- The fixed spindle at the top of a camera mast, round which the camera head turns.
- Datum: the mast's upper end. The mast is an aluminium tube, 18 mm outside, with a 14 mm bore 25 mm deep. An M4 bolt crosses it 12 mm down.
- Two ball bearings, 12 x 21 x 5 mm, make a stack 24 mm long with their spacer. The head must not lift off them.
- A servo in the head turns it with up to 3 N m against the spindle. Its coupler faces down, with its mouth 32.3 mm above the datum, a 6 mm bore 8 mm deep and an M3 set screw from the side.
- Load: 59 N sideways, 110 mm above the datum.
- One a year.

Everything here is concentric, so it is turned from one bar of 6061-T6. That keeps the plug, the bearings and the servo's pin on one axis, and is light at the top of a mast.

Below, a plug 22 mm long fits the bore, with a 4.2 mm cross hole for the bolt. A 3 mm collar rests on the tube. Above it a shoulder of 14.9 mm, 1.5 mm high, carries only the lower bearing's inner ring.

The 12 mm journal bends most at this shoulder: 59 N × 105 mm on 170 mm³ is 36 MPa. A groove 11.5 mm across, right above the bearings, takes a circlip that keeps the head down.

The pin on top is 6 mm across and ends 39.5 mm up, so it enters the coupler by 7.2 mm. A flat 2.5 mm from the axis gives the set screw its grip. The servo's 3 N m shears the pin with about 90 MPa.

The model, in CadQuery:

```python
"""Mast cap. The spindle on which the head turns in two ball bearings. The pin on top, with its flat, takes only the pan servo's torque. Its origin is the mast's end."""

import cadquery as cq

MAST_D = 18
MAST_PIN = 12
CAP_T = 3
CAP_PLUG = 22
MAST_SEAT = 14
PAN_BEARING = (12, 21, 5, 14.9)
CIRCLIP = (11.5, 1, 1.1)
PAN_L = 24
PAN_SHOULDER = 1.5
PAN_LAND = 3
PAN_PIN = (6, 8)
PAN_FLAT = 2.5

PLUG_R = MAST_SEAT / 2 - 0.02
PAN_SEAT = CAP_T + PAN_SHOULDER  # heights over the mast's end
PAN_TOP = PAN_SEAT + PAN_L
PAN_PIN_Z = PAN_TOP + PAN_LAND
JOURNAL_R, SHOULDER_R, PIN_R = PAN_BEARING[0] / 2, PAN_BEARING[3] / 2, PAN_PIN[0] / 2 - 0.02
MAST_CAP = [(PLUG_R - 1, -CAP_PLUG), (PLUG_R, 1 - CAP_PLUG), (PLUG_R, 0), (MAST_D / 2, 0), (MAST_D / 2, CAP_T), (SHOULDER_R, CAP_T), (SHOULDER_R, PAN_SEAT), (JOURNAL_R, PAN_SEAT),
            (JOURNAL_R, PAN_PIN_Z - 0.5), (JOURNAL_R - 0.5, PAN_PIN_Z), (PIN_R, PAN_PIN_Z), (PIN_R, PAN_PIN_Z + PAN_PIN[1] - 0.5), (PIN_R - 0.5, PAN_PIN_Z + PAN_PIN[1])]

cap = (
    cq.Workplane("XZ")
    .polyline([(0, MAST_CAP[0][1]), *MAST_CAP, (0, MAST_CAP[-1][1])])
    .close()
    .revolve(360, (0, 0, 0), (0, 1, 0))
)
groove = (
    cq.Workplane("XY", origin=(0, 0, PAN_TOP))
    .circle(CIRCLIP[0] / 2 + 1)
    .circle(CIRCLIP[0] / 2)
    .extrude(CIRCLIP[2])
)
flat = (
    cq.Workplane("XY", origin=(PAN_FLAT + PAN_PIN[0] / 2, 0, PAN_PIN_Z + 1))
    .box(PAN_PIN[0], PAN_PIN[0], PAN_PIN[1], centered=(True, True, False))
)
pin_hole = (
    cq.Workplane("XZ", origin=(0, MAST_D / 2, -MAST_PIN))
    .circle(4.2 / 2)
    .extrude(MAST_D)
)

result = cap.cut(groove).cut(flat).cut(pin_hole)
```
